- Joins the starts of three 400 V windings into the star point and offers the neutral terminal.
- Worst load: one phase loaded alone, 722 A, or 909 A for a few hours; 12 kA for 2 s in a fault.
- Datum: the middle lead's pad centre, y along the row, z up.
- Three copper leads, 80 wide, stand upright in one plane at y = -410, 0 and 410. Each has four 11 holes for M10 on a 40 square about z = 0. The coils they come from may stand a millimetre off.
- Two insulators carry the bar on the face away from the leads: M10 at y = ±200, z = 10.
- The customer's neutral bar comes down from above on the leads' side: 80 wide, four 13.5 holes on a 40 square, 20 from its end.
- Indoor air up to 40 °C.
- One per transformer, so 300 a year.

All three leads end in one plane, so the star point can be a straight bar without a bend. I saw it from 80 x 6 copper with rounded edges, then drill and tin it. The 80 takes the 40 square with 20 to each edge, and the section gives 722 / 480 = 1.5 A/mm² with one phase loaded alone.

It is 900 long: 820 between the outer leads and 40 beyond each centre, so its ends are flush with their edges.

The twelve holes for the leads are 12 instead of the usual 11 for M10. That takes up coils that stand slightly off.

The neutral terminal can't be in the middle, where a lead already covers the same face. I put its four 13.5 holes about y = -90. The customer's bar then covers -130 to -50 and stays 10 clear of the middle lead. Two 11 holes, 10 above the centre line, take the insulators' bolts.

CAD program (build123d, mm):

```python
"""Neutral bar."""

from build123d import *

PITCH = 410
LIMBS_Y = (-PITCH, 0, PITCH)
BAR_W = 80
BAR_T = 6
BAR_TOP = 845
BAR_EDGE = 1  # drawn copper bar has round edges
PAD_HOLE, PAD_PITCH, PAD_END = 13.5, 40, 20  # bar end 80
STAR_HOLE = 12  # for M10, with room for where the leads come to stand; 20 kN press the copper with 55 MPa
PAD_Z = BAR_TOP - PAD_END - PAD_PITCH / 2
NEUTRAL_POST_Y = 200
NEUTRAL_POST_Z = 815
NEUTRAL_PAD_Y = -90
CLEARANCE = {4: 4.5, 5: 5.5, 6: 6.6, 8: 9, 10: 11, 12: 13.5, 16: 17.5}
SIDES = (-1, 1)


def facing(point, way):
    """A place at the point whose z axis points that way."""
    return Plane(origin=point, z_dir=way).location


def pad_holes(d, y, z):
    return [(d, y + s * PAD_PITCH / 2, z + t * PAD_PITCH / 2) for s in SIDES for t in SIDES]


NEUTRAL_HOLES = [*(hole for y in LIMBS_Y for hole in pad_holes(STAR_HOLE, y, 0)),
                 *pad_holes(PAD_HOLE, NEUTRAL_PAD_Y, 0),  # the neutral terminal is a tee: a bar end 80 laps on from above
                 *((CLEARANCE[10], s * NEUTRAL_POST_Y, NEUTRAL_POST_Z - PAD_Z) for s in SIDES)]

with BuildPart() as part:
    with BuildSketch(Plane.XZ):
        RectangleRounded(BAR_T, BAR_W, BAR_EDGE)
    extrude(amount=PITCH + BAR_W / 2, both=True)
    for d, y, z in NEUTRAL_HOLES:
        with Locations(facing((0, y, z), (1, 0, 0))):
            Hole(d / 2, BAR_T)

result = part.part
```
